Two pump motors hang under the lid of a sealed pod. This plate carries them and passes their heat to the lid, which has water on its far side. Datum: the lid's centre.
- Motors at Y = ±29 mm: Ø13 pilot, two M3 threads 25 mm apart along X and 4 mm deep, for M3 × 5 screws. 187 g each, Ø36 face.
- The lid's flat inner face is Ø102 and 3.5 mm thick, in plastic. It has bosses for ST2.9 screws at (±26, ±17). Over each motor it is recessed: Ø13.2 and 2.8 mm deep for the pilot, which is 4.5 mm high, with a hole for the shaft, and Ø6.6 and 2.9 mm deep for the head of each M3 screw.
- Two electrodes with Ø9 washers come through the lid at (40, ±12) and must not be touched.
- One motor runs at a time and loses 8 W.
- Dry inside. 50,000 a year.

Heat sets the size. Plastic conducts about 0.2 W/m·K, so 8 W through 3.5 mm of lid under one motor's face alone, some 870 mm², would need 160 K. Spread over this plate's 6,600 mm² it needs about 21 K.

So the plate fills the lid's inner face: a disc of 100 mm diameter, in aluminium 5052. One side is cut straight at X = 33 mm, which leaves 2.5 mm to the electrodes' washers.

At 2 mm thick it lets the M3 × 5 screws reach 3 mm into the motors' 4 mm threads. The pilot holes are 13.1 mm, so they locate the motors; the screw holes are 3.3 mm.

It is flat with holes only, so one stroke of a compound die blanks and pierces it. Tumbling takes off the burrs, which would hold it away from the lid.

CAD program (build123d, mm):

```python
"""Motor plate. Its flat clears the electrodes."""

from build123d import *

CLEAR_D = 3.3
PUMP_Y = 29
MOTOR_PILOT_D = 13
MOTOR_PITCH = 25
PLATE_R, PLATE_T, PLATE_FLAT_X = 50, 2, 33  # an aluminium plate carries the motors, and spreads their 8 W over the wetted lid
PLATE_SCREWS = [(x, y) for x in (-26, 26) for y in (-17, 17)]


def motor_screws():
    return [(x, y) for y in (-PUMP_Y, PUMP_Y) for x in (-MOTOR_PITCH / 2, MOTOR_PITCH / 2)]


with BuildPart() as plate:
    with BuildSketch() as outline:
        Circle(PLATE_R)
        with Locations((PLATE_FLAT_X + PLATE_R / 2, 0)):
            Rectangle(PLATE_R, 2 * PLATE_R, mode=Mode.SUBTRACT)
        fillet([v for v in outline.vertices() if v.X > 0], 2 * PLATE_T)
        with GridLocations(0, 2 * PUMP_Y, 1, 2):
            Circle(MOTOR_PILOT_D / 2 + 0.05, mode=Mode.SUBTRACT)
        with Locations(*motor_screws(), *PLATE_SCREWS):
            Circle(CLEAR_D / 2, mode=Mode.SUBTRACT)
    extrude(amount=PLATE_T)

result = plate.part
```
